The housing joins a servo motor's two end castings, 103 mm apart, inside a 180 mm square, and holds the stator against 46.5 N m with itself at 110 °C and the steel core at 120 °C. From the front joint, the core (168.25 mm across, with a 4.2 mm keyway on top down to radius 82) lies from 16.5 to 72.5 mm; spigots with O-rings enter 6 mm deep, 166 mm in front and 169 mm behind; both castings have 11 mm holes at (45, 81) mm and its quarter turns, and the rear one a 3.2 mm pin hole at (-51.5, 73). On top sits a saddle of 89.5 mm radius, centred at 69.5 mm, with M3 screws 12 mm apart along and 28 across, over three leads at 78.5 mm, 2 mm right of centre seen from behind, and an earth terminal at 56.5 mm, 5 mm left of centre; M12 screw heads, 18 mm wide, pass on the diagonals at radius 100, and we need 10,000 a year.

The section is constant between the castings, so I extrude it in 6063-T6, saw it, and bore and mill the rest. A barrel of 89.5 mm radius matches the saddle and clears the M12 heads by 1.5 mm. Eight ribs reach the 180 mm square and give the end screws metal. Their 8.5 mm holes run right through, and four are tapped M10, 23 mm deep, at both ends.

The core's bore is 168.00 mm, for a 0.25 mm shrink fit. The difference in growth at running heat takes about 0.15 mm and leaves 0.1 mm of grip. The core enters from behind, through the 169 mm bore, and stops on the step to 166 mm. Both mouths open by 0.7 mm over 1.8 mm to lead the O-rings in.

A 4 mm pin hole on top sets the core's angle. Beside it are a 16 mm hole for the leads, the saddle's four M3 threads, and a milled flat with an M4 thread for the earth terminal.

CAD program (CadQuery, mm):

```python
"""Housing. It is built back along z from the front joint, with y up and x to the right seen from behind.

Stations (..._AT) are measured from the motor's mounting face, 21.5 ahead of that joint.
"""

import math
import cadquery as cq

FRAME = 180
AXIS_HEIGHT = FRAME / 2
BARREL_R = 89.5
RIB_IN, RIB_OUT = 35, 55  # a rib's two sides, off centre
RIB_EDGE_R, RIB_ROOT_R, CHANNEL_R = 1, 2, 6
TIE = (45, 81)  # an M10 end screw; the other three follow in a pinwheel
TIE_D = 10
TIE_CORE = 8.5
TIE_THREAD = 23
HOUSING_AT, COVER_AT = 21.5, 124.5
HOUSING_LENGTH = COVER_AT - HOUSING_AT
FRONT_BORE, STATOR_BORE, REAR_BORE, REAR_BORE_AT = 166, 168, 169, 96
BORE_LEAD = (0.7, 1.8)  # radial and axial: the mouth is wider than the thickest O-ring
COVER_PIN, COVER_PIN_SPOT, COVER_PIN_OUT = (3, 10), (-51.5, 73), 4  # ISO 2338: cover and encoder fit one way only
LEAD_HOLE, LEAD_HOLE_AT, LEAD_SIDE = 16, 100, 2  # for the phase leads
EARTH_AT, EARTH_SIDE, EARTH_FLAT, EARTH_FLAT_SIZE = 78, -5, 89, (9, 10)  # bare flat for the earth terminal: between its centres, and wide
PEDESTAL_AT = 91
PEDESTAL_SCREWS = (12, 28)
STACK_AT = 38
PIN = (4, 6)
PIN_AT = 85
PIN_FLOOR = 82
PIN_FIT = 0.02


def tan(degrees):
    return math.tan(math.radians(degrees))


def turned(point, degrees):
    c, s = math.cos(math.radians(degrees)), math.sin(math.radians(degrees))
    return (point[0] * c - point[1] * s, point[0] * s + point[1] * c)


def around(point, count, start=0):
    return [turned(point, start + k * 360 / count) for k in range(count)]


def grid(along, across):
    return [(i * along / 2, j * across / 2) for i, j in ((-1, -1), (-1, 1), (1, 1), (1, -1))]


TIES = around(TIE, 4)
IDLE_HOLES = around((-TIE[0], TIE[1]), 4)  # in the housing's other four ribs


def radius_and_side(edge):
    """How far an upright edge lies from the axis, and from the nearer centre plane."""
    c = edge.Center()
    return math.hypot(c.x, c.y), min(abs(c.x), abs(c.y))


def is_rib_edge(edge):
    return radius_and_side(edge)[0] > BARREL_R + 1


def meets_barrel(edge, rib_side):
    r, side = radius_and_side(edge)
    return r < BARREL_R + 1 and abs(side - rib_side) < 0.1


def body(length):
    """The barrel with its eight ribs; the channels between them clear the mounting bolts."""
    middle, width = (RIB_IN + RIB_OUT) / 2, RIB_OUT - RIB_IN
    return (
        cq.Workplane("XY")
        .circle(BARREL_R)
        .extrude(length)
        .union(cq.Workplane("XY").pushPoints([(-middle, 0), (middle, 0)]).rect(width, FRAME).extrude(length))
        .union(cq.Workplane("XY").pushPoints([(0, -middle), (0, middle)]).rect(FRAME, width).extrude(length))
        .edges("|Z").filter(is_rib_edge).fillet(RIB_EDGE_R)
        .edges("|Z").filter(lambda e: meets_barrel(e, RIB_IN)).fillet(RIB_ROOT_R)
        .edges("|Z").filter(lambda e: meets_barrel(e, RIB_OUT)).fillet(CHANNEL_R)
    )


def blind_hole(d, depth, z=0, way=-1):
    """The half section of a drilled hole from the face z, with its point."""
    return [(r, z + way * deep) for r, deep in ((0, 0), (d / 2, 0), (d / 2, depth), (0, depth + d / 2 / tan(59)))]


def from_above(height):
    """A level plane over the axis, whose sketch has the piece's x and z and extrudes downward."""
    return cq.Workplane("XZ", origin=(0, height, 0))


HOUSING_BORE = [(FRONT_BORE / 2 + BORE_LEAD[0], 0), (FRONT_BORE / 2, BORE_LEAD[1]), (FRONT_BORE / 2, STACK_AT - HOUSING_AT), (STATOR_BORE / 2, STACK_AT - HOUSING_AT),
                (STATOR_BORE / 2, REAR_BORE_AT - HOUSING_AT), (REAR_BORE / 2, REAR_BORE_AT - HOUSING_AT + BORE_LEAD[1]),
                (REAR_BORE / 2, HOUSING_LENGTH - BORE_LEAD[1]), (REAR_BORE / 2 + BORE_LEAD[0], HOUSING_LENGTH)]
COVER_PIN_SEAT = COVER_PIN[1] - COVER_PIN_OUT + 1
PEDESTAL_TAPS = [(across, PEDESTAL_AT - HOUSING_AT + along) for along, across in grid(*PEDESTAL_SCREWS)]

housing = body(HOUSING_LENGTH)
housing = housing.cut(cq.Workplane("XY").pushPoints(TIES + IDLE_HOLES).circle(TIE_CORE / 2).extrude(HOUSING_LENGTH))

bore = cq.Workplane("XZ").polyline([(0, 0), *HOUSING_BORE, (0, HOUSING_LENGTH)]).close().revolve(360, (0, 0), (0, 1))
housing = housing.cut(bore)

for z in (0, HOUSING_LENGTH - TIE_THREAD):
    housing = housing.cut(cq.Workplane("XY", origin=(0, 0, z)).pushPoints(TIES).circle(TIE_D / 2).extrude(TIE_THREAD))

cover_pin_hole = (
    cq.Workplane("XZ", origin=(*COVER_PIN_SPOT, 0))
    .polyline(blind_hole(COVER_PIN[0] - PIN_FIT, COVER_PIN_SEAT, HOUSING_LENGTH))
    .close()
    .revolve(360, (0, 0), (0, 1))
)
housing = housing.cut(cover_pin_hole)

# under the pedestal: the leads' hole, five tapped holes and the stator's pin
pedestal_holes = (
    from_above(AXIS_HEIGHT)
    .pushPoints([(LEAD_SIDE, LEAD_HOLE_AT - HOUSING_AT)])
    .circle(LEAD_HOLE / 2)
    .pushPoints(PEDESTAL_TAPS)
    .circle(3 / 2)
    .pushPoints([(EARTH_SIDE, EARTH_AT - HOUSING_AT)])
    .circle(4 / 2)
    .pushPoints([(0, PIN_AT - HOUSING_AT)])
    .circle((PIN[0] - PIN_FIT) / 2)
    .extrude(AXIS_HEIGHT - PIN_FLOOR)
)
housing = housing.cut(pedestal_holes)

earth_flat = (
    from_above(AXIS_HEIGHT)
    .pushPoints([(EARTH_SIDE, EARTH_AT + EARTH_FLAT_SIZE[0] / 2 - HOUSING_AT)])
    .slot2D(sum(EARTH_FLAT_SIZE), EARTH_FLAT_SIZE[1], 90)
    .extrude(AXIS_HEIGHT - EARTH_FLAT)
)
housing = housing.cut(earth_flat)

result = housing
```
